In a flat hip motor, this part ties the steel magnet ring, 91 mm in bore, to the gear shaft. Heights count from the end face of the shaft's gear: the shaft has a knurled seat of 10.6 mm diameter up to 6 mm, where a ball bearing's inner ring of 12.9 mm outside diameter begins; the magnets start at 3.4 mm; the stator's windings come down to 2.6 mm between radii of 35 and 43 mm; and gear pins turn 0.6 mm below zero. It passes 2.2 N·m continuously and 5.3 N·m at peak at about 1,500 rpm, should add little inertia, and 100 are made a year.

The steel ring carries the magnetic flux, so the bell can be aluminium: 6061-T6, turned, with the dish milled afterwards.

Height is what is short. The back is flat and lands on the gear's end face. The web is 2 mm thick, which leaves 0.6 mm under the windings. Only outside them does a rim rise to 3.4 mm, just below the magnets, to give the ring a seat. Glued there over the 3.1 mm below the rim's chamfer, peak torque shears the bond with 5,300 / 45.5 = 116 N over 890 mm², about 0.13 MPa.

The hub presses over the knurl with 0.03 mm of interference. Its 12.8 mm nose ends at 6 mm and touches only the bearing's inner ring. Six 20 mm holes in the web take out weight and inertia.

The part in OpenSCAD (millimetres):

```openscad
// Hip rotor bell.

$fn = 192;

ROTOR_BORE = 91;
BELL_WEB = 2;
BELL_RIM = 3.4;
BEARING_TOP = 16;
TIGHT = 0.03;

shaft = 10;
bearing = [10, 19, 5];
nose = 12.8;
hub = 18;

KNURL_STEP = 0.6;

chamfer = 0.3;
eps = 0.01;

first_bearing = BEARING_TOP - 2 * bearing[2];

// As turned; the dish between hub and rim is milled.
module bell_profile() {
    top = first_bearing;
    bore = (shaft + KNURL_STEP - TIGHT) / 2;
    outside = ROTOR_BORE / 2 - 0.02;

    polygon([
        [bore, chamfer],
        [bore + chamfer, 0],
        [outside, 0],
        [outside, BELL_RIM - chamfer],
        [outside - chamfer, BELL_RIM],
        [hub / 2, BELL_RIM],
        [hub / 2, top - 0.6],
        [nose / 2, top - 0.6],
        [nose / 2, top],
        [bore + chamfer, top],
        [bore, top - chamfer]
    ]);
}

module dish_profile() {
    translate([hub / 2, BELL_WEB])
        square([(ROTOR_BORE - 4.6 - hub) / 2, BELL_RIM - BELL_WEB + eps]);
}

difference() {
    rotate_extrude()
        difference() {
            bell_profile();
            dish_profile();
        }

    for (i = [0:5])
        rotate([0, 0, i * 60])
            translate([29, 0, -eps])
                cylinder(r = 10, h = BELL_RIM + 2 * eps);
}
```
